Design the soft, electrically driven disc that makes a small robot jump: charged to 2.7 kV it must grow and let the rim round it sink by about 2 mm, and discharged it must pull flat again and throw the rim up. Two flat rings, 10 mm inside and 12 mm outside, grip its edge. Its centre is glued to a fixed hub 1.7 mm across.

Current arrives at two opposite places on the rim, at 0 and 180 degrees, through contacts 1 mm wide that lie against the underside between 5.4 and 6.0 mm from the centre. Each is pressed onto a dab of wet conductive paste. Each contact must reach every conductor of its own polarity. The disc flies with the rim and may weigh 30 mg. Its outer faces must insulate, and 20 are needed a year.

The voltage sets the film. At 0.035 mm, 2.7 kV gives 77 V per micrometre, which stretches an acrylate elastomer of 1.3 MPa by about 13%. The electrodes reach from 1 mm to 4.9 mm from the centre, so 3.9 mm of the 4.15 mm between hub and bore grow, and that lets the rim sink 2.1 mm.

Six films make a stack 0.21 mm thick, with nanotube electrodes buried between them. The inner four films work and the outer two insulate. The disc weighs about 27 mg. It is laminated flat, without prestretch, and then laser-cut.

The outline is 11.8 mm across, so the edge stands 0.1 mm back between the rings. At 0 and 180 degrees a round bite, cut with a 1 mm circle, goes 0.35 mm into the edge. It cuts through all six films at once, so the paste that fills it joins one contact to every electrode that ends there. It still leaves 0.55 mm of film between it and the rings' bore, and being round, it has no inner corner where a tear could start.

CAD program (CadQuery, mm):

```python
"""Membrane. Motor, spring and guide in one piece, flat and without prestretch."""

import cadquery as cq

RIM_D = 12
SEAM = 0.1  # the membrane's edge stands back between the rings
FILM_T = 0.035
FILMS = 6
STACK_T = FILMS * FILM_T
TAIL_W = 1  # the electrodes' tails run to the two contacts in turn
CONTACTS = 2
CHANNEL_D, CHANNEL_DEPTH = TAIL_W, 0.35  # a round bite in the stack's edge bares the tails of one polarity
MEMBRANE_D = RIM_D - 2 * SEAM
CHANNEL_R = MEMBRANE_D / 2 - CHANNEL_DEPTH + CHANNEL_D / 2

# The six films and their five buried electrodes (each under 0.0001 thick) are one solid
membrane = cq.Workplane("XY").circle(MEMBRANE_D / 2).extrude(STACK_T)
channels = (
    cq.Workplane("XY")
    .polarArray(CHANNEL_R, 0, 360, CONTACTS)
    .circle(CHANNEL_D / 2)
    .extrude(STACK_T)
)

result = membrane.cut(channels)
```
